When our vacuum gate valve shuts, the gate lands on a fixed stop and then slides 2.5 mm sideways onto its seat. Please design that stop.

Heights are below the axis of the valve's bore, widths from the middle of the case. The case is of 304L. Its floor lies at 99 mm, and its side plates stand 12.5 mm to each side. The gate must land at 87 mm. It does so on a bronze shoe, 14 mm across with a 13 mm sole, which covers the width from −10.5 to +6 mm over its slide. The gate's stainless carriage follows and comes to rest at the same height, on two feet that span 44 mm along the case.

The crank can press with 1,500 N. The place is in high vacuum, so no grease, and it cannot be reached once the case is closed. Ten a year.

The stop cannot be renewed and the shoe runs on it dry, so the shoe should do the wearing. The stop is therefore 17-4PH, much harder than both the bronze and the 304L of the carriage. The pressure is modest: 1,500 N on a 13 mm sole is 11 MPa.

A plain block is enough, sawn from flat bar, tumbled and welded to the floor before the case is closed.

- Height 12 mm: from the floor at 99 mm to the landing at 87 mm.
- Width 22 mm: it reaches 11 mm to each side, so the shoe's whole path stays on it. It still leaves 1.5 mm to each side plate.
- Length 50 mm: the carriage's feet span 44 mm, with 3 mm over at each end.

It has no holes or pockets, so it traps no gas of its own. Weld it at its two ends only: a bead all round would shut air in beneath it, and the 1.5 mm beside the side plates leaves little room for one.

CAD program (OpenSCAD, mm):

```openscad
// Valve stop. z = 0 is the case's floor, 99 mm below the bore's axis, and z points up toward that axis.
// x is the width from the middle of the case, y the length along it.

$fn = 96;

END_STOP_T = 12;
END_STOP_W = 50;

module block(x0, x1, y0, y1, z0, z1) {
    translate([min(x0, x1), min(y0, y1), min(z0, z1)])
        cube([abs(x1 - x0), abs(y1 - y0), abs(z1 - z0)]);
}

module valve_stop() {
    block(-11, 11, -END_STOP_W / 2, END_STOP_W / 2, 0, END_STOP_T);
}

valve_stop();
```
